Two drone batteries slide forward into a sheet-metal tray, and this part must catch and locate their front ends. Taking the tray's centreline, its floor and the part's rear plane as datum, the tray is 116 mm wide inside, with 2 mm inner radii along its floor, and takes 2.9 × 9.5 mm tapping screws through 3.4 mm holes in each wall 10 mm forward at heights 11 and 90; the packs are 52 wide and 66 high, centred at ±27.5, with undersides at height 16 and noses stopping 10 mm forward, each against a foam pad of 40 × 20 mm at mid-height that needs 7 mm when squeezed, with another above that needs 4 mm. Screw heads 2.2 mm high stand on the floor at (±20, 6) and (±20, 24), the part may reach 22 mm forward and 100 mm up, and each 1.4 kg pack can press with 5 g, or 69 N, when a parachute opens; 50 are made a year.

The packs need a floor, sides, roof and end stop in one piece, so I print a 20 mm deep frame in PA12 with two bays. Each bay is 54.5 × 70 mm, which leaves room for a warm or aged pack and for the upper foam. Its floor and sides flare over the first 5 mm and its roof over 2.5, so a pack pushed in blind finds its way.

The end wall is 3 mm thick. Windows leave a 22 mm band behind each foam pad. Over the 44 mm between the windows' ends, 69 N bends that band to about 13 MPa, with its ends taken as hinged.

A wide slot under the bays clears the screw heads on the tray's floor. The side screws cut their own threads in 2.3 mm holes, placed above and below the bays where there is 10 mm of material.

The frame is 115.4 mm wide, which leaves 0.3 mm on each side. The tray's full inside width of 116 mm would leave nothing for the tolerances of the print and the bent sheet, some 0.3 mm each, and at worst the frame would be 0.6 mm too wide to go in. The screws draw the tray's walls in.

The part in build123d (millimetres):

```python
"""Front bulkhead.

The part is built with x = 0 on the tray's centreline, y = 0 on its rear plane (y forward) and z = 0 at 102 mm above the tray's floor.
PACK_REAR, FRONT_BULKHEAD_Y, BAY_END and the y of BULKHEAD_SCREWS count from a point 68 mm behind that rear plane.
"""

from build123d import *

SIDES = (1, -1)
CORNERS = ((1, 1), (-1, 1), (-1, -1), (1, -1))
TRAY_HALF = 60
TRAY_Z = -104
TRAY_T = 2
TRAY_GAP = 0.3  # on each side, for the tolerances of the print and the bent sheet
PACK_SIZE, PACK_X, PACK_Z, PACK_REAR = (52, 200, 66), 27.5, -86, -122
BAY_W, BAY_H, BAY_LEAD = 54.5, 70, 2  # room for a warm or aged pack
BAY_X = PACK_X + (BAY_W - PACK_SIZE[0]) / 2
BUFFER_SQUEEZED = 7
REAR_BULKHEAD_T, FRONT_BULKHEAD_T, BULKHEAD_TOP, FRONT_BULKHEAD_Y, PACK_GRIP = 28, 20, -8, 68, 16
BULKHEAD_SCREWS = [(y, z) for y in (PACK_REAR + (PACK_GRIP + REAR_BULKHEAD_T) / 2, FRONT_BULKHEAD_Y + FRONT_BULKHEAD_T / 2) for z in (-91, -12)]
ADD, CUT = Mode.ADD, Mode.SUBTRACT


def prism(points, low, high, plane=Plane.XY, mode=ADD, radius=0):
    with BuildSketch(plane.offset(low)) as outline:
        Polygon(*points, align=None)
        if radius:
            fillet(outline.vertices(), radius)
    extrude(outline.sketch, amount=high - low, dir=plane.z_dir, mode=mode)


def block(xs, ys, zs, mode=ADD, radius=0, plane=Plane.XY):
    (x0, x1), (y0, y1) = sorted(xs), sorted(ys)
    prism([(x0, y0), (x1, y0), (x1, y1), (x0, y1)], *sorted(zs), plane, mode, radius)


def rounds(spots, d, low, high, plane=Plane.XY, mode=ADD):
    with BuildSketch(plane.offset(min(low, high))) as circles:
        with Locations(*spots):
            Circle(d / 2)
    extrude(circles.sketch, amount=abs(high - low), dir=plane.z_dir, mode=mode)


def holes(spots, d, low, high, plane=Plane.XY):
    rounds(spots, d, low, high, plane, CUT)


def both(half):
    return (-half, half)


SIDE = Plane.YZ  # sketches in y and z, along x
AHEAD = Plane(origin=(0, 0, 0), x_dir=(0, 0, 1), z_dir=(0, 1, 0))  # sketches in z and x, along y
TRAY_INSIDE, TRAY_FLOOR = TRAY_HALF - TRAY_T, TRAY_Z + TRAY_T
BAY_TOP, BAY_END, BUFFER_Z = PACK_Z + BAY_H, PACK_REAR + PACK_SIZE[1] + BUFFER_SQUEEZED, PACK_Z + PACK_SIZE[2] / 2


def bulkhead(thickness, depth, roof_from, screw_y):
    """A frame round the two bays, whose floor, roof and sides all have a lead-in."""
    run = 2.5 * BAY_LEAD
    bay = [(0, PACK_Z - BAY_LEAD), (run, PACK_Z), (depth, PACK_Z), (depth, BAY_TOP), (roof_from + run / 2, BAY_TOP), (roof_from, BAY_TOP + BAY_LEAD), (-1, BAY_TOP + BAY_LEAD)]
    with BuildPart() as wall:
        block((TRAY_FLOOR, BULKHEAD_TOP), both(TRAY_INSIDE - TRAY_GAP), (0, thickness), ADD, 2.5, AHEAD)
        for s in SIDES:
            left, right = (s * BAY_X + x for x in both(BAY_W / 2))
            prism(bay, left, right, SIDE, CUT)
            prism([(left - 0.5, 0), (right + 0.5, 0), (right, run), (left, run)], PACK_Z, BAY_TOP, mode=CUT)
            holes([(screw_y, z) for _, z in BULKHEAD_SCREWS[:2]], 2.3, s * (TRAY_INSIDE - 10), s * TRAY_INSIDE, SIDE)
    return wall.part


with BuildPart() as wall:
    add(bulkhead(FRONT_BULKHEAD_T, BAY_END - FRONT_BULKHEAD_Y, 0, BULKHEAD_SCREWS[-1][0] - FRONT_BULKHEAD_Y))
    for a, b in CORNERS:
        block((BUFFER_Z + b * 11, BUFFER_Z + b * 30), (a * PACK_X - 22, a * PACK_X + 22), (0, FRONT_BULKHEAD_T), CUT, 6, AHEAD)
    for zs in ((TRAY_FLOOR - 4, PACK_Z - 4), (BAY_TOP + 3.5, BULKHEAD_TOP + 4)):
        block(zs, both(46), (0, FRONT_BULKHEAD_T), CUT, 3, AHEAD)

result = wall.part
```
